This is the wheel centre of a child's coding robot, used on driven and free wheels alike; 80,000 a year. Distances run inward from the wheel's outer face. A 3 mm shaft, 2.5 mm over its flat, has its tip at 0.5 and its flat as far as 8.8. A 12 x 10 mm gearbox face follows at 9.8 on driven wheels, with a 3.9 mm bush that stands out to 9.2, and a 6.4 mm fixed tube end at 9.1 on free ones. A rubber tyre with a 31.3 mm bore, 13.4 mm long between two lips of 28 mm inside diameter, must sit on it without glue. Fixed plates start at 17.1. The wheel carries 7 N at its middle and 0.018 N m. Children push it on and pull it off by hand, and shafts vary by a few hundredths of a millimetre.

The gearbox has to reach inside, so I make a cup: a 1.7 mm outer wall, a 32 mm rim 13.4 mm wide for the tyre, and a central boss. The boss is 8.8 mm long and so seats where the shaft's flat ends, 0.3 mm short of the fixed tube.

A plain D bore would be loose on one shaft and immovable on the next. This one is 0.01 mm tight on the flat and on the crown opposite, and relieved at the sides, so the thin boss can spring oval. Two crush ribs beside the crown press a thin shaft against the flat and yield to a thick one. The grip still needs testing at both ends of the tolerance.

ABS gives the boss that spring, and the open cup leaves the mould without side cores. Twelve teeth stand inside the rim, cut back where the tyre's inner lip sits. A line on the outer face shows a child where the flat is.

The model, in CadQuery:

```python
"""Hub. The outer face lies on z = 0, and the cup opens toward -z."""

import math
import cadquery as cq

WHEEL_W = 18
SHAFT_D, SHAFT_FLAT, SHAFT_L, SHAFT_ROUND = 3, 2.5, 9.3, 1
GEARBOX_X = 34.8  # centre line to the gearbox's front
DRAFT = 1
BITE = 0.1
CRUSH_R = 0.3
SHAFT_X = GEARBOX_X + SHAFT_L  # tip
HUB_X = SHAFT_X + 0.5  # outer face: the tyre runs 1.4 clear of the fixed plates
HUB_D, HUB_W, HUB_WALL = 32, 13.4, 1.7
BOSS_D, BOSS_L = 5.2, HUB_X - GEARBOX_X - SHAFT_ROUND  # it seats on the end of the shaft's flat
BOSS_GRIP, BOSS_BITE, BOSS_RELIEF = (1.2, 3.7, 5), 0.01, 0.06  # lead-in, land and ramp end so far from the boss's inner end; on flat and crown; at the sides
BOSS_CROWN = 50  # degrees of the bore that bear opposite the flat
BOSS_RIB_L, BOSS_RIB_END, BOSS_RIB_ANGLE = 1.3, 2.8, 40  # a crush rib on each side of the crown: its end from the boss's inner end, and its degrees from the crown
HUB_TEETH, HUB_TOOTH_W, HUB_TOOTH_R, HUB_TOOTH_PROUD = 12, 3.2, 12.2, 1.9
LIP_D, LIP_T = 28, (WHEEL_W - HUB_W) / 2


def outline(corners):
    """A closed outline through corners (x, y, radius)."""
    points = [(x, y) for x, y, _ in corners]
    sketch = cq.Sketch().polygon(points + points[:1])
    for x, y, radius in corners:
        if radius:
            sketch = sketch.vertices(cq.selectors.NearestToPointSelector((x, y, 0))).fillet(radius).reset()
    return sketch


def hub_bore(bite, relief, z):
    """The hub's bore at height z for the 3 mm D shaft, with its flat toward +y: tight by bite on flat and crown, and clear by relief at the sides."""
    radius, flat = SHAFT_D / 2 - bite, SHAFT_FLAT - SHAFT_D / 2 - bite
    side = SHAFT_D / 2 + relief
    crown_x = radius * math.sin(math.radians(BOSS_CROWN / 2))
    crown_y = -radius * math.cos(math.radians(BOSS_CROWN / 2))
    flat_x, step_x = math.sqrt(side**2 - flat**2), math.sqrt(side**2 - crown_y**2)
    return (
        cq.Workplane("XY", origin=(0, 0, z))
        .moveTo(-flat_x, flat)
        .threePointArc((-side, 0), (-step_x, crown_y))
        .lineTo(-crown_x, crown_y)
        .threePointArc((0, -radius), (crown_x, crown_y))
        .lineTo(step_x, crown_y)
        .threePointArc((side, 0), (flat_x, flat))
        .close()
        .val()
    )


def crush_rib(length):
    """A thin upright rib that yields to what is pressed past it on either side in x; its upper end is the lead-in."""
    return (
        cq.Workplane("XZ")
        .polyline([(-2 * CRUSH_R, 0), (2 * CRUSH_R, 0), (2 * CRUSH_R, length - 1), (0, length), (-2 * CRUSH_R, length - 1)])
        .close()
        .extrude(2 * CRUSH_R, both=True)
        .intersect(cq.Workplane("XY").circle(CRUSH_R).extrude(length))
    )


radius, lean = HUB_D / 2, HUB_W * math.tan(math.radians(DRAFT * 0.7))
section = [(0, 0, 0), (0, -BOSS_L, 0), (BOSS_D / 2 - 0.1, -BOSS_L, 0.3), (BOSS_D / 2, -HUB_WALL, 0.6), (radius - HUB_WALL - lean, -HUB_WALL, 0.6),
           (radius - HUB_WALL, -HUB_W, 0), (radius, -HUB_W, 0), (radius - lean, 0, 0.6)]
hub = cq.Workplane("XZ").placeSketch(outline(section)).revolve(360, (0, 0, 0), (0, 1, 0))

# teeth inside the rim
teeth = (
    cq.Workplane("XY")
    .workplane(offset=HUB_WALL / 2, invert=True)
    .polarArray(HUB_TOOTH_R, 0, 360, HUB_TEETH)
    .rect(radius - HUB_TOOTH_R - HUB_WALL / 2, HUB_TOOTH_W, centered=(False, True))
    .extrude(HUB_W + HUB_TOOTH_PROUD - HUB_WALL / 2, taper=DRAFT * 0.6)
)
hub = hub.union(teeth)

# room for the tyre's inner lip
lip = (
    cq.Workplane("XZ")
    .polyline([(LIP_D / 2, -HUB_W), (LIP_D / 2 - 0.3, -HUB_W - LIP_T), (radius, -HUB_W - LIP_T), (radius, -HUB_W)])
    .close()
    .revolve(360, (0, 0, 0), (0, 1, 0))
)
hub = hub.cut(lip)

# two rings, and a line that points to the flat
for outer, inner in ((12.4, 11.4), (4, 3)):
    hub = hub.cut(cq.Workplane("XY").circle(outer).circle(inner).extrude(-0.2))
hub = hub.cut(cq.Workplane("XY").center(0, 5.5).slot2D(6, 1, 90).extrude(-0.2))

# for the 3 mm D shaft: the closed boss springs oval on flat and crown
mouth, grip, slip = (-0.3, 0.4), (BOSS_BITE, BOSS_RELIEF), (-0.05, BOSS_RELIEF + 0.02)
bores = [hub_bore(*fit, height - BOSS_L) for height, fit in zip((0, *BOSS_GRIP, BOSS_L), (mouth, grip, grip, slip, slip))]
hub = hub.cut(cq.Workplane(obj=cq.Solid.makeLoft(bores, True)))

# they press a thin shaft against the flat, and yield to a thick one
rib = (
    crush_rib(BOSS_RIB_L)
    .rotate((0, 0, 0), (0, 1, 0), 180)
    .translate((SHAFT_D / 2 - BITE + CRUSH_R, 0, BOSS_RIB_END - BOSS_L))
)
for angle in (270 - BOSS_RIB_ANGLE, 270 + BOSS_RIB_ANGLE):
    hub = hub.union(rib.rotate((0, 0, 0), (0, 0, 1), angle))

result = hub
```
